Twenty-four network cables rest on this part, 50 N spread along it, so that they do not pull on their jacks. Positions are from mid-panel (x), the rack post face (y, rear negative) and the panel's lower edge (z). Supports at each end offer a foot with its top at z = 13.4 and 3.2 mm holes at x = ±206.5 and ±215.5, y = -64. Forward of y = -59, the feet lie wholly outside x = ±211. Outside x = ±214.3 they reach back to y = -88. They are 1 mm thick and fold up, with an inner radius of 0.6 mm, into walls from x = ±221 to ±222. Twelve cable clips stand at y = -75.5, at x = ±19.4, ±55, ±90.6, ±129.4, ±165 and ±200.6. Each has a base 14 mm deep, a 2 mm peg in the middle, and barbed feet 5.5 x 4.8 mm at 7 mm to either side, which catch 1.3 mm below the base. Nothing may pass y = -100 or drop below z = 0. Dry cabinets; 30,000 a year.

The clips' barbs leave 1.3 mm for sheet and paint, so the part is 1 mm steel DC01 with black powder coat. A progressive die pierces and folds it.

A flat strip would fail. Over 413 mm between the inner rivets M = 50 x 413 / 8 = 2,580 N·mm, about 500 MPa in a strip 30.6 mm wide. Folding the edges down, 11 mm at the front and 8.6 mm at the rear, raises the second moment of area to about 390 mm⁴ at the clip holes. Stress falls to about 57 MPa.

The deck rests on the feet, with its top at z = 14.4, and reaches back to y = -88. The front lip stops at x = ±208, 3 mm short of the feet. The rear lip runs on beneath them, with rounded corners.

Each clip gets two holes of 5.6 x 5.2 mm and a slot of 2.4 x 5.2 mm for its peg. The rivet holes are 3.2 mm and are masked from paint, so the tray is earthed through its supports.

CAD program (CadQuery, mm):

```python
"""Rail."""

import cadquery as cq

PLAY = 0.2
BEND_R = 0.6
TRAY_T, ARM_X = 1, 222  # ARM_X: the supports' outer faces
TRAY_Y, DECK_Z, DECK_Y = -88, 14.4, -59
FOOT_Z = DECK_Z - 2 * TRAY_T
LIP_Z, LIP_NOTCH_X = 5.8, 214
FRONT_LIP_L, FRONT_LIP_Z = 416, 3.4
RIVET_D, RIVET_XS, RIVET_Y = 3, (-215.5, -206.5, 206.5, 215.5), -64
CLIP_PITCH, CLIP_GROUP, CLIP_Y = 35.6, 110, -75.5
CLIP_XS = [(g - 1.5) * CLIP_GROUP + i * CLIP_PITCH for g in range(4) for i in (-1, 0, 1)]
FOOT_X, FOOT_HOLE, PEG_W = 7, (5.6, 5.2), 2


def block(width, y, z, xs):
    """Boxes of one width over the ranges y and z, one at each of xs."""
    return (
        cq.Workplane("XY", origin=(0, 0, z[0]))
        .pushPoints([(x, y[0]) for x in xs])
        .box(width, y[1] - y[0], z[1] - z[0], centered=(True, False, False))
    )


rear, front, under, outer = TRAY_Y + TRAY_T, DECK_Y + BEND_R, DECK_Z - TRAY_T, BEND_R + TRAY_T
ends, under_foot = (-ARM_X, ARM_X), (FOOT_Z - 2 * PLAY, DECK_Z)

# deck with two lips
body = (
    cq.Workplane("YZ")
    .polyline([(TRAY_Y, LIP_Z), (rear, LIP_Z), (rear, under), (front, under), (front, FRONT_LIP_Z),
               (front + TRAY_T, FRONT_LIP_Z), (front + TRAY_T, DECK_Z), (TRAY_Y, DECK_Z)])
    .close()
    .extrude(ARM_X, both=True)
)
body = body.edges("|X").edges(">>Z[-2]").fillet(BEND_R)
body = body.edges("|X").edges(">Z").fillet(outer)

# The ends make room for the supports; the rear lip runs on under their feet
body = (
    body.cut(block(2 * ARM_X - FRONT_LIP_L, (DECK_Y, 0), (0, DECK_Z), ends))
    .cut(block(2 * outer, (TRAY_Y, 0), under_foot, ends))
    .cut(block(2 * (ARM_X - LIP_NOTCH_X), (TRAY_Y, TRAY_Y + outer), under_foot, ends))
)
body = body.edges("|Y").filter(lambda e: e.Center().z < LIP_Z + 0.1).fillet(2.5)

# holes for clips and rivets
clip_holes = (
    cq.Workplane("XY", origin=(0, 0, under))
    .pushPoints([(x + side * FOOT_X, CLIP_Y) for x in CLIP_XS for side in (-1, 1)])
    .rect(*FOOT_HOLE)
    .pushPoints([(x, CLIP_Y) for x in CLIP_XS])
    .rect(PEG_W + 2 * PLAY, FOOT_HOLE[1])
    .extrude(TRAY_T)
    .edges("|Z")
    .fillet(0.2)
)
rivet_holes = (
    cq.Workplane("XY", origin=(0, 0, under))
    .pushPoints([(x, RIVET_Y) for x in RIVET_XS])
    .circle((RIVET_D + PLAY) / 2)
    .extrude(TRAY_T)
)

result = body.cut(clip_holes).cut(rivet_holes)
```
